This is the tilting limb that joins everything on a child's microscope. Measure from its pivot axis (along y), x forward and z up, standing upright.

- **Pivot:** 6 mm bolt; nylon washers 12 x 1.6 mm press on both sides with 240 N, their outer faces at y = ±7.2.
- **Stops:** the base offers a 45 degree ramp and a level top, both 16 mm from the pivot. Meet one upright and the other at 45 degrees back, with 116 N.
- **Stage:** flat bracket at x = 11, z = 3 to 33, two M2.5 screws at z = 10 and 26.5. It carries 30 N, 64.5 mm further forward.
- **Focus guide:** flat back at x = 11, M2.5 screws at z = 86 and 108.
- **Lamp yoke:** 6.3 mm stem at z = -10 on an M3 screw, entering 2 mm, with a key 2.6 mm wide reaching 4.5 mm from the stem's axis, straight up at mid-swing. It swivels 40 degrees each way.
- **Leads:** two, 1 mm thick, through the foot at z = -17, in a glued insulating sleeve 2.9 mm across, 2.4 mm in the bore and 15.6 mm long. Where they leave the heel, a slot 4 mm wide in the base's ramp keeps them from being pinched.

Between z = 35 and 75, stay behind x = 0 for fingers. Yearly need: 50,000.

Two flat mounts at x = 11 with finger room between them make the arm a C. It is die cast in zinc, which is stiff and takes the M2.5 and M3 threads directly, tapped 6.8 mm deep.

It is cast on its side, 13 mm wide. Both flanks are recessed to a 4.4 mm web inside a rim, so there is no thick bar to shrink and the metal stays at the edges, where bending needs it.

The foot has a boss round the pivot. A pocket on each side holds a nylon washer, which stands 0.7 mm proud so that only nylon rubs on the base's sides. The heel is one flat, 16 mm from the pivot. It meets the ramp upright and turns to meet the level top at 45 degrees, so one face makes both stops.

At z = -10 a 2 mm deep socket takes the yoke's stem. A sector cut beside it stops the key at 40 degrees each way. A 3 mm hole below passes the leads.

The part in CadQuery (millimetres):

```python
"""Arm."""

import cadquery as cq
from math import copysign, radians, sqrt, tan

WALL = 2
PLAY = 0.2
SCREW = 2.5
SCREW_DRILL = 2.05
TAP_DEPTH = 6.8
DRILL_DEPTH = 7.6
M3 = 3
M3_PITCH = 0.5
SHANK_D = 6
PIVOT_WASHER, PAD_Y = (12, 6.4, 1.6), 7.2  # ISO 7089 M6 sizes; a nylon one bears on each side of the base, this far out
STOP_R = 16
ARM_W, WEB, FRONT, FOOT_Z, ARM_TOP = 13, 4.4, 11, -26, 111.5
STEM_Z = -10
HEEL_LINE, PIVOT_HOLE = -STOP_R * sqrt(2), SHANK_D + 0.1
PAST = FRONT + 2  # the outline runs past the flat front
ARM_OUTLINE = [(3, ARM_TOP, 5), (-30.5, 42), (-19.5, HEEL_LINE + 19.5, 5), (HEEL_LINE - FOOT_Z, FOOT_Z, 3), (PAST, FOOT_Z, 0), (PAST, 33, 0), (3, 33, 3),
               (-0.5, 17.5, 5), (-10.5, 17.5, 5), (-14.5, 45), (0, 83, 4.5), (8.5, 77, 3), (PAST, 77, 0), (PAST, ARM_TOP, 0)]
ARM_RECESS = [(6, 107, 2), (-26, 42), (-15.5, -1.5, 9), (7, -24, 2), (7.5, 22, 2), (0, 14.2, 7), (-14, 14.2, 8), (-18, 45), (-2, 87, 6), (6, 82.5, 2)]
STAGE_SCREWS = (10, 26.5)
GUIDE_SCREWS = (86, 108)
ARM_CORES = [(26, 10, 6.5), (81.5, 4, 3.5), (108, 3.8, 6.5)]  # pockets in the front: place, height and depth
LEAD_Z = -17
LEAD_HOLE = 3
STEM_D = 6.4
SOCKET_DEPTH, KEY_W, KEY_R, MAX_SWIVEL = 2, 2.6, 4.5, 40


def slope(length, angle):
    return length * tan(radians(angle))


def post(z, d, h, taper):
    """A round boss or hole that narrows upwards by its draft."""
    return cq.Solid.makeCone(d / 2, d / 2 - slope(h, taper), h, cq.Vector(0, 0, z))


def bore(x, z, d, depth):
    """A round hole that runs back from the front."""
    return cq.Workplane("YZ", origin=(x, 0, z)).circle(d / 2).extrude(-depth)


def tapped_hole(x, z, d, drill):
    """A threaded length with the drilled hole running on below it."""
    return bore(x, z, d, TAP_DEPTH).union(bore(x, z, drill, DRILL_DEPTH))


def rounding(before, after, r):
    """Start, middle and end of the arc that rounds the corner between two sides, at least one of them straight."""
    corner = after.startPoint()
    if not r:
        return [corner]
    sides = [(before, before.tangentAt(1)), (after, after.tangentAt(0))]
    turn = cq.Vector(0, 0, copysign(r, sides[0][1].cross(sides[1][1]).z))
    (_, along), (other, heading) = sorted(sides, key=lambda side: side[0].geomType() == "CIRCLE")
    inward, other_inward = turn.cross(along), turn.cross(heading)
    if other.geomType() == "CIRCLE":
        hub = other.arcCenter()
        radius = (hub - corner).Length
        reach = radius - copysign(r, (hub - corner).dot(other_inward))
        start = corner + inward - hub
        b = start.dot(along)
        root = sqrt(b * b - start.dot(start) + reach * reach)
        centre = corner + inward + along * min(-b - root, -b + root, key=abs)
        foot = hub + (centre - hub).normalized() * radius
    else:
        centre = corner + inward + along * ((r * r - inward.dot(other_inward)) / along.dot(other_inward))
        foot = centre - other_inward
    arc = [centre - inward, centre + (corner - centre).normalized() * r, foot]
    return arc[::-1] if before.geomType() == "CIRCLE" else arc


def outline(*points):
    """A wire through corners (x, y, radius), counter-clockwise; a point (x, y) between two corners bows that side into an arc."""
    sides = []
    for a, b, c in zip(points, points[1:] + points[:1], points[2:] + points[:2]):
        if len(b) == 2:
            sides.append(cq.Edge.makeThreePointArc(cq.Vector(*a[:2]), cq.Vector(*b), cq.Vector(*c[:2])))
        elif len(a) == 3:
            sides.append(cq.Edge.makeLine(cq.Vector(*a[:2]), cq.Vector(*b[:2])))
    radii = [corner[2] for corner in points if len(corner) == 3]
    corners = [rounding(sides[i - 1], sides[i], r) for i, r in enumerate(radii)]

    start = corners[0][-1]
    plan = cq.Workplane("XY").moveTo(start.x, start.y)
    for side, corner in zip(sides, corners[1:] + corners[:1]):
        if side.geomType() == "CIRCLE":
            plan = plan.threePointArc(side.positionAt(0.5), corner[0])
        else:
            plan = plan.lineTo(corner[0].x, corner[0].y)
        if len(corner) == 3:
            plan = plan.threePointArc(corner[1], corner[2])
    return plan.close()


def arm_casting():
    recess = (
        outline(*ARM_RECESS)
        .extrude((ARM_W - WEB) / 2, taper=12)
        .faces(">Z").edges().fillet(0.8)
    )
    cheek = cq.Plane(origin=(5, 0, ARM_W / 2), xDir=(1, 0, 0), normal=(0, 0, -1))
    half = (
        outline(*ARM_OUTLINE)
        .extrude(ARM_W / 2, taper=1.2)
        .cut(recess.mirror("XY").translate((0, 0, ARM_W / 2)))
        .faces(">Z").edges().filter(lambda e: e.Center().x < PAST - 0.5).fillet(1)
        .union(post(0, PIVOT_WASHER[0] + 2.5 + 2 * slope(ARM_W / 2, 4), ARM_W / 2, 4))  # boss with a pocket for the friction washer
        .cut(post(PAD_Y - PIVOT_WASHER[2], PIVOT_WASHER[0] + PLAY, WALL, -5))
        .cut(cq.Workplane(cheek).rect(1.6, 3.6).extrude(4.5, taper=2.5))  # cores out the boss
        .cut(cq.Workplane("YZ", origin=(FRONT, 0, 0)).rect(4 * ARM_TOP, 4 * ARM_TOP).extrude(PAST))
    )
    p = half.rotate((0, 0, 0), (1, 0, 0), 90)
    for z, height, depth in ARM_CORES:
        p = p.cut(cq.Workplane("ZY", origin=(FRONT, -3.6, z)).rect(height, 2.4).extrude(depth, taper=2.5))
    p = p.mirror("XZ", union=True)
    p = p.cut(bore(FRONT, STEM_Z, STEM_D + PLAY, SOCKET_DEPTH))

    # the yoke's key swings in this sector
    key = cq.Workplane("YZ", origin=(FRONT, 0, STEM_Z)).center(0, KEY_R).rect(KEY_W, 2 * KEY_R).extrude(-SOCKET_DEPTH)
    sector = key
    for angle in (-MAX_SWIVEL, -MAX_SWIVEL / 2, MAX_SWIVEL / 2, MAX_SWIVEL):
        sector = sector.union(key.rotate((0, 0, STEM_Z), (1, 0, STEM_Z), angle))
    sector = sector.intersect(bore(FRONT, STEM_Z, 2 * (KEY_R + 2 * PLAY), SOCKET_DEPTH))
    return p.cut(sector)


p = arm_casting()
p = p.cut(cq.Workplane("XZ", origin=(0, ARM_W, 0)).circle(PIVOT_HOLE / 2).extrude(2 * ARM_W))
p = p.cut(bore(FRONT, LEAD_Z, LEAD_HOLE, 2 * FRONT))
for z in STAGE_SCREWS + GUIDE_SCREWS:
    p = p.cut(tapped_hole(FRONT, z, SCREW, SCREW_DRILL))
p = p.cut(tapped_hole(FRONT - SOCKET_DEPTH, STEM_Z, M3, M3 - M3_PITCH))

result = p
```
